Hose connection at the foot of an air drill's grip, 6,000 a year. Heights are from the foot's face, up into the grip.

The aluminium housing offers a flat seat of 22 mm diameter at +3.5 mm, a 16.5 mm counterbore from there to +6 for a 14 × 1.5 mm O-ring, and an M16 × 1.5 thread up to +32.5. A plastic exhaust cover surrounds the part below the seat: its collar is 26 mm outside with a 20.4 mm hole at the lower end, which lies at -10. The cover has two small screws, but relies on this part as well to keep it from dropping off.

Hose plugs are 1/4-18 NPT, male. Users screw them in hard, and drag the tool by the hose: take 300 N sideways, 40 mm below the mouth. Air at up to 7 bar, with nothing narrower than 4 mm.

A 20 mm shank passes through the collar and seats its shoulder on the housing's flat, so tightening loads metal on metal and not the plastic. Just above, a groove with a 14 mm root squeezes the O-ring by 17% in the counterbore.

Below the collar comes a hexagon of 21 mm across flats. Its corners reach 24.2 mm, more than the collar's 20.4 mm hole, so it keeps the cover up with 0.3 mm of play and also takes the spanner when a plug is tightened.

The plug's thread is 11 mm long, drilled 11.1 mm and cut on its 1 : 16 taper; the first piece must be gauged. Above it a 9 mm bore carries the air. That leaves 2.5 mm of wall under the O-ring, where the hose's pull bends the part: 300 × 66 / 223 = 89 MPa.

Free-cutting steel is ample for that. The part is turned from bar, its flats are milled, and it is blackened.

The part in FreeCAD (millimetres):

```python
"""Inlet."""

import math

import FreeCAD as App
import Part
from FreeCAD import Vector

DIFFUSER_T = 2.5
COLLAR_L = 10
INLET_THREAD = 16
INLET_SHANK = 20
INLET_IN = 30
GLAND_ROOT = 14
GLAND_L = 2.5
SPOT_Z = DIFFUSER_T + 1
INLET_HEX, INLET_END, INLET_BORE = 21, -20, 9
NPT_D = 13.62
NPT_CORE = 11.1
NPT_TAPER = 1 / 16
NPT_L = 11

HEX_TOP, HEX_CORNERS = -COLLAR_L - 0.3, 24.3
END_CHAMFER, THREAD_CHAMFER = 0.4, 1
END_SLOPE = math.atan2(2, (20.5 - 19) / 2)

# Profiles as (diameter, z)
INLET = [
    (19 - 2 * END_CHAMFER, INLET_END),
    (19 + 2 * END_CHAMFER * math.cos(END_SLOPE), INLET_END + END_CHAMFER * math.sin(END_SLOPE)),
    (20.5, INLET_END + 2),
    (HEX_CORNERS, INLET_END + 3),
    (HEX_CORNERS, HEX_TOP - 1.2),
    (20.8, HEX_TOP),
    (INLET_SHANK, HEX_TOP),
    (INLET_SHANK, SPOT_Z),
    (GLAND_ROOT, SPOT_Z),
    (GLAND_ROOT, SPOT_Z + GLAND_L),
    (INLET_THREAD, SPOT_Z + GLAND_L),
    (INLET_THREAD, INLET_IN - THREAD_CHAMFER),
    (INLET_THREAD - 2 * THREAD_CHAMFER, INLET_IN),
]
NPT_END, NPT_ROOM, NPT_INNER_D = INLET_END + NPT_L, 3, NPT_D - NPT_TAPER * NPT_L
INLET_INSIDE = [
    (NPT_D + 0.2, INLET_END),
    (NPT_INNER_D, INLET_END + (NPT_D + 0.2 - NPT_INNER_D) / 2),
    (NPT_INNER_D, NPT_END),
    (NPT_CORE, NPT_END),
    (NPT_CORE, NPT_END + NPT_ROOM),
    (INLET_BORE, NPT_END + NPT_ROOM + 0.3 * (NPT_CORE - INLET_BORE)),
    (INLET_BORE, INLET_IN),
]

hex_radius = INLET_HEX / 2 / math.cos(math.pi / 6)
corners = [
    Vector(
        hex_radius * math.cos(i * math.pi / 3),
        hex_radius * math.sin(i * math.pi / 3),
        -INLET_IN,
    )
    for i in range(6)
]
hexagon = Part.Face(Part.makePolygon(corners + corners[:1])).extrude(Vector(0, 0, 2 * INLET_IN))

points = [Vector(d / 2, 0, z) for d, z in INLET + INLET_INSIDE[::-1]]
profile = Part.Face(Part.makePolygon(points + points[:1]))
inlet = profile.revolve(Vector(0, 0, 0), Vector(0, 0, 1), 360).common(hexagon)

result = inlet
Part.show(result)
```
